- Carries the rear bumper tube of a 353 kg outdoor robot. Two arms hold one tube.
- Datum: the tube's axis, which lies level and across the vehicle.
- Tube: aluminium, 45 mm outside, 4 mm wall, 430 mm long. It comes in from the side, and the arms stand 165 mm either side of the middle.
- Tail plate: flat upright aluminium, 10 mm thick, its outer face 38 mm ahead of the axis and its top edge 72 mm above it. A lid overhangs at that edge, so stay below it.
- Load: the robot backs into a wall with all the grip its tyres have, 0.7 × 353 × 9.81 = 2.4 kN. One arm may take it all, in any direction in the arm's upright plane.
- Rain, mud and hosing.
- 20 a year.

The arm joins an aluminium tube to an aluminium plate and is loaded in its own plane, so a flat plate on edge does it. I cut it by laser from 10 mm 5052-H32, which welds well, and weld it to both neighbours. No bend or machining is needed.

The root is 120 mm high, to spread the weld along the tail plate, and the arm tapers to 56 mm behind the tube. The arm's end stands 34 mm behind the axis and meets a wall before the tube does, so the lever to the root is 38 + 34 = 72 mm. An upward 2.4 kN there gives 173 N m. Over 10 × 120² / 6 = 24,000 mm³ that is 7 MPa, low enough for metal softened by welding.

The hole is 45.4 mm, so the tube slides through both arms before it is welded. At least 11 mm of plate is left round it. The outer corners have a 20 mm radius, so no point faces people behind the robot. But the arm's end stands 11.5 mm behind the tube, and its long edges, square as the laser leaves them, could cut a leg. So both are rounded to 2 mm by hand, from the root round the end and back to the root, before the arm is welded on. That leaves at least 9 mm of flat round the hole for the tube's weld. The top of the root ends 60 mm above the axis, 12 mm under the lid.

CAD program (FreeCAD, mm):

```python
"""Bumper arm."""

import FreeCAD as App
import Part
from FreeCAD import Vector

WALL = 10
TAIL_Y = 530
BUMPER_AT = (568, 408)
BUMPER_D = 45

back = TAIL_Y - BUMPER_AT[0]
corners = [(back, -60), (34, -28), (34, 28), (back, 60)]
points = [Vector(-WALL / 2, y, z) for y, z in corners]
arm = Part.Face(Part.makePolygon(points + points[:1])).extrude(Vector(WALL, 0, 0))
end_corners = [e for e in arm.Edges if e.CenterOfMass.y > 33.9 and abs(e.CenterOfMass.x) < 0.01]
arm = arm.makeFillet(20, end_corners)

arm = arm.cut(Part.makeCylinder((BUMPER_D + 0.4) / 2, WALL, Vector(-WALL / 2, 0, 0), Vector(1, 0, 0)))

# the end's long edges; it runs on round the corners to the root
end_edges = [e for e in arm.Edges if e.CenterOfMass.y > 33.9 and abs(e.CenterOfMass.z) < 0.01]
result = arm.makeFillet(2, end_edges)
Part.show(result)
```
